Design the exhaust grille in the rear wall of a round robot vacuum. Radii are from the robot's upright axis, heights from the floor.

1. The outer wall has an opening 62.8 mm wide at its foot and 61.9 at its top, which is at 32 mm, with 3 mm upper corners. The wall's outside is at radius 117.5 at its foot and 117.1 at the opening's top; its inside is about 1 mm further in.
2. The base has four upright ribs, 1.1 mm thick, behind the lip at its edge, at 6 and 15 degrees to each side of the rear. Each has a notch from radius 113.3 to 114.5, with its floor at height 8.5. The ribs end at height 9.5 and the lip at 10.
3. The fan duct's side walls end at radius 112.9, and stand from height 9.7 to 18.2. The mouth between them is 22 mm wide and 7.7 high, and faces the grille from 16.5 mm left of its middle to 7.3 mm right of it, as the robot looks forward. The duct's floor and roof stop at radius 107.5.
4. It must pass 1.4 l/s of air at under 4 m/s, and stop anything thicker than 2.5 mm.
5. It is dropped in from above before the outer wall is lowered over it, and must then stay put without further work.
6. Yearly need: 200,000.

Base and wall can trap this part between them, so it needs no screw or snap. A curved plate, 1 mm thick from radius 113.4, stands in the notches of the base's four ribs, 1 mm deep against a push and, behind the lip, 1.5 mm deep against a pull. It is 68 mm wide and reaches 34 mm high, so it overlaps the opening at both sides and the top and can't be pulled out. The duct's walls stand 0.5 mm behind it and back its lower part, up to height 18.2, against a push.

A frame 61.7 mm wide stands out from the plate to radius 117.1. It fills the opening, almost flush with the wall.

There are 26 upright slots, 2 x 8.4 mm, in two rows 9.6 mm apart, 17 in the upper row and 9 in the lower. Together they open 414 mm2, so 1.4 l/s leaves at a mean of 3.4 m/s. A full lower row would have eight more, centred from 17 mm left to 6.8 mm right of the middle. But the duct's mouth, 22 x 7.7 mm, blows at 8.3 m/s from 6 mm away on seven of these places and the edge of the eighth, so air would leave there at up to twice the 4 m/s allowed. The plate is therefore plain there, and turns the jet and spreads it. The mean doesn't prove the limit: the turned jet leaves the duct's end up and down, through about 24 x 6 mm each way, so it still runs up the plate past the upper row at about 5 m/s or more. The air's speed must therefore be measured at each slot of a printed grille, at 1.4 l/s, before the mould is cut. The bars between the slots are 1.4 mm wide. All slots run straight to the rear, not radially, so an ABS moulding opens along them without slides.

The part in FreeCAD (millimetres):

```python
"""Grille. Built about the robot's axis, facing the rear."""

import FreeCAD as App
import Part
from FreeCAD import Vector

WALL = 1.0
RADIUS = 117.5
LEDGE_R = 102
LIP_Z = 10
GRILLE_R, GRILLE_W, GRILLE_FOOT_Z, GRILLE_Z = 113.4, 62, 8.5, 32


def rounded_block(width, z0, z1, radius):
    """A block from the ledge out to the rear, with its four long edges rounded."""
    block = Part.makeBox(width, RADIUS - LEDGE_R, z1 - z0, Vector(-width / 2, -RADIUS, z0))
    edges = [e for e in block.Edges if abs(e.tangentAt(e.FirstParameter).y) > 0.9]
    return block.makeFillet(radius, edges)


def slot(x, z, length, width):
    """An upright slot centred at (x, z), cut from the ledge out to the rear."""
    r = width / 2
    h = length / 2 - r
    y = -LEDGE_R
    a, b = Vector(x + r, y, z - h), Vector(x + r, y, z + h)
    c, d = Vector(x - r, y, z + h), Vector(x - r, y, z - h)
    wire = Part.Wire([
        Part.LineSegment(a, b).toShape(),
        Part.Arc(b, Vector(x, y, z + h + r), c).toShape(),
        Part.LineSegment(c, d).toShape(),
        Part.Arc(d, Vector(x, y, z - h - r), a).toShape(),
    ])
    return Part.Face(wire).extrude(Vector(0, LEDGE_R - RADIUS, 0))


top, low = GRILLE_Z - 0.1, LIP_Z + 0.2
# The lower row leaves the plate plain where the fan duct blows on it
slots = [(3.4 * k, (top + low) / 2 + side * 4.8) for k in range(-8, 9) for side in (-1, 1) if side > 0 or not -5 <= k <= 2]

frame = rounded_block(GRILLE_W - 0.3, low, top, 3)
frame = frame.cut(rounded_block(GRILLE_W - 0.3 - 2 * WALL, low + WALL, top - WALL, 3 - WALL))
frame = frame.common(Part.makeCylinder(RADIUS - 0.4, GRILLE_Z - LIP_Z, Vector(0, 0, LIP_Z)))

height = GRILLE_Z + 2 - GRILLE_FOOT_Z
plate = Part.makeCylinder(GRILLE_R + WALL, height, Vector(0, 0, GRILLE_FOOT_Z))
plate = plate.common(Part.makeBox(GRILLE_W + 6, 20, height, Vector(-(GRILLE_W + 6) / 2, -GRILLE_R - 10, GRILLE_FOOT_Z)))

grille = frame.fuse(plate).removeSplitter()
grille = grille.cut(Part.makeCylinder(GRILLE_R, height, Vector(0, 0, GRILLE_FOOT_Z)))
grille = grille.cut(Part.makeCompound([slot(x, z, 8.4, 2) for x, z in slots]))

result = grille.removeSplitter()
Part.show(result)
```
